Please design the base that carries a drone's lidar and its protective cage, so that both can be built up on the bench and fitted as one unit.

All positions are from the lidar's axis, x forward:
- Lidar: 65 mm square, 265 g, M3 threads 5 mm deep in its base at (±24, ±18).
- Mast: four M3 bolts stand up at (±24, ±39), with 5 mm spacers on a flat deck. Their nuts go on from above with the lidar in place.
- Cage: four feet, 8 x 9 mm, centred at (±38.5, ±38.5) and turned to the diagonals, each with an M3 thread from below.

Someone may press on the cage with 60 N. The lidar's mapping needs a stiff mount, and the rotors shake it at about 140 Hz. Yearly need: 200.

Everything here is flat and in one plane, so it is a plate of 7075-T6, drilled, routed and anodised. At 2 mm thick it leaves 4 mm of an M3 x 6 screw in the lidar's 5 mm threads. The heads of these screws and of the cage's are 1.65 mm high and fit in the 5 mm under the plate.

The plate measures about 91 x 88 mm. A central window of 38 x 68 mm takes out weight under the lidar and leaves 10 mm wide strips at the sides and ends, which carry the lidar's screws and the mast bolts. The front and rear edges are drawn in between the corners, and spread at the corners to support the cage feet. The mast nuts lie 3.7 mm outside the lidar's flank, so they can be turned with it in place. All twelve holes are 3.2 mm.

The part in build123d (millimetres):

```python
"""Lidar plate."""

import math
from build123d import *

def sin(degrees):
    return math.sin(math.radians(degrees))


def cos(degrees):
    return math.cos(math.radians(degrees))


def four(x, y):
    """The corners of a rectangle about the origin."""
    return [(x, y), (-x, y), (-x, -y), (x, -y)]


M3_CLOSE = 3.2
PLATE_T = 2
WINDOW_R = 3
LIDAR_SPACERS = four(24, 39)
LIDAR_PLATE_OUTLINE = [(29, 24, 10), (46, 34, 6), (44, 44, 6), (-44, 44, 6), (-46, 34, 6), (-29, 24, 10)]
LIDAR_PLATE_WINDOW = (0, 0, 38, 68)
LIDAR_HOLES = four(24, 18)  # four M3 on 48 x 36 in the lidar's base
HOOP_R = 57
HOOP_W = 5
HOOP_FOOT_R = HOOP_R - HOOP_W / 2


def rounded_polygon(corners):
    """A polygon through (x, y, radius) with each corner rounded."""
    with BuildSketch() as outline:
        with BuildLine():
            Polyline(*[(x, y) for x, y, _ in corners], close=True)
        make_face()
        for x, y, radius in corners:
            if radius:
                fillet(outline.vertices().sort_by_distance((x, y, 0))[0], radius)
    return outline.sketch


def symmetric(half):
    """A rounded polygon from its left half."""
    return rounded_polygon(half + [(x, -y, radius) for x, y, radius in reversed(half)])


def plate_sketch(half, windows=(), holes=(), slots=()):
    """A flat piece: its outline less windows (x, y, length, width), holes (diameter, places) and narrow slots."""
    outline = symmetric(half)
    with BuildSketch() as plan:
        add(outline)
        for radius, openings in ((WINDOW_R, windows), (1.1, slots)):
            for x, y, length, width in openings:
                with Locations((x, y)):
                    RectangleRounded(length, width, radius, mode=Mode.SUBTRACT)
        for diameter, places in holes:
            with Locations(*places):
                Circle(diameter / 2, mode=Mode.SUBTRACT)
    return plan.sketch


def flat(sketch, thickness):
    with BuildPart() as piece:
        extrude(sketch, thickness, dir=(0, 0, 1))
    return piece.part


feet = four(HOOP_FOOT_R * cos(45), HOOP_FOOT_R * sin(45))

result = flat(plate_sketch(LIDAR_PLATE_OUTLINE, [LIDAR_PLATE_WINDOW], [(M3_CLOSE, LIDAR_HOLES + LIDAR_SPACERS + feet)]), PLATE_T)
```
